Two of a quadcopter's four rotors turn clockwise seen from above. This is their propeller.

Datum: rotor axis; height 0 at the driver's shoulder.

- Driver: 8 mm across with flats 5 mm apart, narrowing by 0.6 degrees a side up to +8.1 mm. A recess in its top, 2.9 mm across and 1.3 mm deep, takes the head of the spinner's screw.
- Lock ring: bore 11 mm, floor at -0.05 mm. Two opposite lips, each 31 degrees long, reach in to 4.25 mm from the axis, from +1.02 to +1.7 mm. Turning the ring must hold or free the propeller.
- A band, 1.6 mm high with a 10.2 mm bore, sits on top at +10.1 mm, and a spinner on the band. The spinner's spigot, 10.1 mm across, reaches 0.9 mm into the hub, and its screw boss 1.1 mm. A 1.4 mm screw from below draws both down.
- Lift 0.70 N at 4,100 rpm for at most 8.5 mN m; 1.2 N at 5,400 rpm for at most 15 mN m.
- The next rotor, of equal size, is 193.7 mm away. Outside the hub, the arm and its fittings reach up to -4.6 mm.
- It hits grass and walls. 200,000 a year.

Large and slow is cheapest in power, so I take 180 mm of the 193 mm available and leave about 14 mm between the discs. At 5,400 rpm the tips move at 0.09 × 565 = 51 m/s. Thin blades must keep their pitch under load, so I mould them in nylon with 30 % glass.

Seen from above, the blade is widest, about 24 mm, at 28 mm radius, where it slopes at 21 degrees. Toward the tip it narrows to about 12 mm and 12 degrees. Thickness falls from about 2 mm at the hub to 1.0 mm at the tip. Lift and torque are estimates to be tested.

The hub's tapered socket takes the torque on its flats. Two feet, 0.85 mm thick, go under the ring's lips. Openings through the hub above the feet let the mould form their upper faces without slides.

A 0.9 mm web closes the socket and takes the spinner's screw. The gate is in the recess above it, under the spinner.

CAD program (build123d, mm):

```python
"""Propeller A.

Height 0 of the part is the underside of the hub's body, 1.8 mm above the driver's shoulder; the feet hang below it.
ADAPTER_TOP, RING_Z, HUB_Z, HUB_TOP and the heights in BLADE_ROWS count from the craft's floor, where the shoulder is at 90.9 mm.
"""

import functools
import math
from build123d import *

RIB = 0.95
CLEAR_HOLE = 1.6
ADAPTER_TOP = 99
ADAPTER_D = 8
ADAPTER_FLATS = 5
RING_Z = 90
RING_FLOOR = 0.85
FOOT_R = 5.2
FOOT_W = 3.2
FOOT_H = 0.85
HUB_Z, HUB_TOP, HUB_D, HUB_RECESS, HUB_WAIST = 92.7, 101, 12.5, 10.2, 4.8
RECESS_H = 1.1
GATE_PAD, GATE_PAD_D = (2.8, 0), 1.5  # the hub is fed under the spinner's hollow, clear of the band's seat
BLADE_ROWS = [(4.5, 3.6, -3.6, 99.4, 3.0, 2.2), (10, 6.0, -7.6, 99.7, 5.3, 1.9), (16, 7.3, -10.9, 99.9, 7.3, 1.6), (22, 7.9, -13.9, 100, 8.8, 1.4), (28, 8.2, -15.6, 100, 9.2, 1.3),
              (34, 8.1, -15, 100, 8.4, 1.25), (42, 7.9, -13.4, 100, 7.0, 1.2), (52, 7.4, -11.4, 100, 5.5, 1.1), (62, 6.9, -9.6, 100, 4.3, 1.1), (72, 6.4, -7.8, 100, 3.3, 1.05),
              (82, 5.7, -6.1, 100, 2.5, 1.0), (91, 5.1, -4.6, 100, 1.9, 1.0)]
PROP_R, BLADE_EDGE, EDGE_BULGE, CAMBER = 90, 0.85, 0.3, 0.05
ON_BASE = (Align.CENTER, Align.CENTER, Align.MIN)
ADD, CUT, KEEP = Mode.ADD, Mode.SUBTRACT, Mode.INTERSECT
CENTRE = [(0, 0)]


def slope(degrees):
    return math.tan(math.radians(degrees))


def post(spots, foot, tip, d, mode=ADD, draft=0.6):
    """Round posts or holes, d across at the height tip and growing by the draft toward the height foot."""
    high, r = abs(tip - foot), d / 2
    wide = r + high * slope(draft)
    with Locations(*[(x, y, min(foot, tip)) for x, y in spots]):
        if draft:
            Cone(*((wide, r) if tip > foot else (r, wide)), high, align=ON_BASE, mode=mode)
        else:
            Cylinder(r, high, align=ON_BASE, mode=mode)


def pad(spots, size, foot, tip, mode=ADD, draft=0.6, r=0):
    """Rectangular ribs or pockets, of that size at the height tip and growing by the draft toward the height foot."""
    grow = abs(tip - foot) * slope(draft)
    with BuildSketch(Plane((0, 0, foot), (1, 0, 0), (0, 0, tip - foot))) as base:
        with Locations(*[(x, y if tip > foot else -y) for x, y in spots]):
            w, h = size[0] + 2 * grow, size[1] + 2 * grow
            RectangleRounded(w, h, r + grow) if r else Rectangle(w, h)
    extrude(base.sketch, abs(tip - foot), taper=draft, mode=mode)


def rise(outline, foot, tip, mode=ADD, draft=0):
    """An outline of the plan, drawn from the height foot to the height tip, narrowing by the draft."""
    faces = [Pos(0, 0, foot) * (f if f.normal_at().Z * (tip - foot) > 0 else -f) for f in outline.faces()]
    extrude(faces, abs(tip - foot), taper=draft, mode=mode)


def two_flats(d, flats):
    with BuildSketch() as outline:
        Circle(d / 2)
        Rectangle(d + 1, flats, mode=KEEP)
    return outline.sketch


SHOULDER = RING_Z + RING_FLOOR + 0.05
HUB_SOLE = SHOULDER + 0.05 - HUB_Z  # underside of the hub's two feet


def blade_line(row, hand, f):
    """The point of a blade's mean line at the part f of its chord."""
    r, lead, trail, high, drop, _ = row
    return Vector(r, hand * (lead + f * (trail - lead)), high - HUB_Z - 0.4 - f * drop + 4 * CAMBER * (lead - trail) * f * (1 - f))


def blade_section(row, hand):
    parts = [k / 6 for k in range(7)]
    half = lambda f: Vector(0, 0, BLADE_EDGE + (row[5] - BLADE_EDGE) * math.sin(math.pi * f ** 0.75)) / 2
    top, under = ([blade_line(row, hand, f) + half(f) * side for f in parts] for side in (1, -1))
    nose, tail = (blade_line(row, hand, f) + Vector(0, hand * way * EDGE_BULGE, 0) for f, way in ((0, 1), (1, -1)))
    return Wire([Edge.make_spline(top, parameters=parts), Edge.make_three_point_arc(top[-1], tail, under[-1]),
                 Edge.make_spline(under[::-1], parameters=parts), Edge.make_three_point_arc(under[0], nose, top[0])])


def foot_outline():
    with BuildSketch() as outline:
        Circle(FOOT_R)
        Rectangle(FOOT_W, HUB_D, mode=KEEP)
    return outline.sketch


def foot_windows():
    with BuildSketch() as outline:
        Circle(FOOT_R + 0.1)
        Rectangle(FOOT_W + 0.2, HUB_D, mode=KEEP)
        Rectangle(HUB_D, ADAPTER_FLATS + 2 * RIB, mode=CUT)
    return outline.sketch


@functools.cache
def propeller(hand):
    """Two blades on a hub; hand 1 turns anticlockwise seen from above."""
    high, sole = HUB_TOP - HUB_Z, HUB_SOLE
    with BuildPart() as blade:
        add(Solid.make_loft([blade_section(row, hand) for row in BLADE_ROWS]))
        with BuildSketch(mode=Mode.PRIVATE) as plan:
            with Locations((PROP_R / 2 - 1.4, hand * 0.3)):
                Rectangle(PROP_R, 50)
            with Locations((PROP_R - 12, hand * 0.3)):
                Circle(12)
        rise(plan.sketch, -10, 20, KEEP)
    with BuildPart() as prop:
        post(CENTRE, HUB_WAIST, high, HUB_D - 0.1)
        post(CENTRE, HUB_WAIST, 0, HUB_D - 0.1 - 2 * (2 * HUB_WAIST - high) * slope(0.6))
        add([blade.part, Rot(0, 0, 180) * blade.part])
        rise(foot_outline(), sole, sole + FOOT_H)
        pad(CENTRE, (FOOT_W, ADAPTER_FLATS + 2 * RIB), sole, 0, draft=0)
        rise(two_flats(ADAPTER_D + 0.15, ADAPTER_FLATS + 0.1), sole, ADAPTER_TOP - HUB_Z, CUT, 0.6)
        post(CENTRE, high - RECESS_H, high, HUB_RECESS, CUT, 0)
        post([GATE_PAD], high - RECESS_H, high, GATE_PAD_D)
        post(CENTRE, 0, high, CLEAR_HOLE, CUT, 0)
        rise(foot_windows(), 0, high, CUT, -0.6)
    return prop.part


result = propeller(-1)
```
